The electronics box on our spraying drone needs a lid that keeps rain and spray out. Heights are from the box's rim, z = 0; x points forward from the box's centre.

The box is an octagon, 126.2 mm outside across flats, with corners on the x axis, 11.6 mm outer corner radius and a 1.6 mm wall. Four 2.3 mm pilot holes for 2.9 mm screws lie at radius 62 on the diagonals. Cables lie in slots open to the rim, each 0.6 mm wider than stated:
- 6.5 wide at 157.5° and 202.5°, cable top at -11.75
- 6.4 wide at 22.5°, 4.5 to its left, cable top at -12.5
- 3.5 wide in the front wall at y = -8, cable top at -19.75
- 2.5 wide at front and back corners, cable top at -0.25

A plate surrounds the box at z = -5; its opening is 128.2 mm across flats. A deck lies 20 mm above the rim. We build 100 a year.

Water must run off past the rim, and the open slots above the cables must be shut. Both come from one printed PA12 piece; a mould would not pay for 100 lids a year.

- **Top:** 1.6 mm thick, with a 0.6 mm chamfer and four 3.4 mm screw holes over the pilots.
- **Skirt:** it reaches 4 mm down outside the wall with 0.3 mm of play and ends 1 mm above the plate. At 130 mm across flats its outer face stands 0.9 mm beyond the plate's opening, so drips land on the plate.
- **Tongues:** four, as thick as the box's wall, fill the deep slots and stop 0.3 mm above each cable. The longest reaches down 19.45 mm. Each has 0.3 mm of play at either side.
- **Notches:** two 3.1 mm gaps in the skirt, front and back, let the shallow cables out.

The part in build123d (millimetres):

```python
"""Box lid. z = 0 lies 27 mm below the box's rim, which is at BOX_TOP. Its skirt sheds water past the rim, on to the plate round the box."""

from build123d import *

UP = (Align.CENTER, Align.CENTER, Align.MIN)
CLEAR = {3: 3.4, 4: 4.5, 5: 5.5}  # clearance holes for metric screws
ARMS = 8
ARM_STEP = 360 / ARMS
CLAMP_H = 20
BOARD_SCREW_R = 47
AUX_PADS = (2, 7)
MAIN_WIRE = 6.5
AUX_WIRE = 3
SIGNAL_WIRE = 2.5
INLET_H = 16
MAIN_Z = CLAMP_H - INLET_H / 2
WIRE_CLIP_Z = 13
BOX_INSIDE, BOX_CORNER, BOX_WALL, BOX_TOP, BOX_PLAY = 61.5, 10, 1.6, 27, 0.3  # inside: from the middle to a flat
BOX_BOSS_R = 62
LID_SKIRT = 4
COMPASS_ENTRY, DECK_ENTRY_Z = (-8, 6), BOX_TOP - 1.5  # y and z of the compass's cable at the wall; z of the deck's two cables
PACK_WEDGES = (3, 4)


def box_outline(grow=0):
    """The inside of the electronics box in plan, grown by that much all round."""
    with BuildSketch(mode=Mode.PRIVATE) as face:
        RegularPolygon(BOX_INSIDE + grow, ARMS, major_radius=False)
        fillet(face.vertices(), BOX_CORNER + grow)
    return face.sketch


DEEP_ENTRIES = [*((Rot(0, 0, (k + 0.5) * ARM_STEP), MAIN_Z, MAIN_WIRE, MAIN_WIRE) for k in PACK_WEDGES), (Rot(0, 0, ARM_STEP / 2) * Pos(0, sum(AUX_PADS) / 2), WIRE_CLIP_Z, 2 * AUX_WIRE + 0.4, AUX_WIRE),
                (Pos(0, COMPASS_ENTRY[0]), COMPASS_ENTRY[1], SIGNAL_WIRE + 1, SIGNAL_WIRE)]
RIM_ENTRIES = [(Rot(0, 0, turn), DECK_ENTRY_Z, SIGNAL_WIRE, SIGNAL_WIRE) for turn in (0, 180)]
OUTWARD = (Align.MIN, Align.CENTER, Align.MIN)

skirt, room, wall = box_outline(2 * BOX_WALL + BOX_PLAY), box_outline(BOX_WALL + BOX_PLAY), box_outline(BOX_WALL) - box_outline()
with BuildPart() as lid:
    extrude(Pos(0, 0, BOX_TOP - LID_SKIRT) * skirt, amount=LID_SKIRT + BOX_WALL)
    chamfer(lid.faces().sort_by(Axis.Z)[-1].edges(), 0.6)
    extrude(Pos(0, 0, BOX_TOP) * room, amount=-LID_SKIRT, mode=Mode.SUBTRACT)
    for place, z, width, thickness in DEEP_ENTRIES:
        with BuildSketch(Plane.XY.offset(z + thickness / 2 + BOX_PLAY)):
            with Locations(place * Pos(BOX_INSIDE, 0)):
                Rectangle(BOX_CORNER * 2, width)
            add(wall, mode=Mode.INTERSECT)
        extrude(amount=BOX_TOP - z - thickness / 2 - BOX_PLAY)
    for place, _, width, _ in RIM_ENTRIES:
        with Locations(place * Pos(BOARD_SCREW_R, 0, BOX_TOP - LID_SKIRT)):
            Box(BOX_INSIDE, width + 2 * BOX_PLAY, LID_SKIRT, align=OUTWARD, mode=Mode.SUBTRACT)
    with Locations((0, 0, BOX_TOP)):
        with PolarLocations(BOX_BOSS_R, 4, 45):
            Cylinder(CLEAR[3] / 2, BOX_WALL, align=UP, mode=Mode.SUBTRACT)

result = lid.part
```
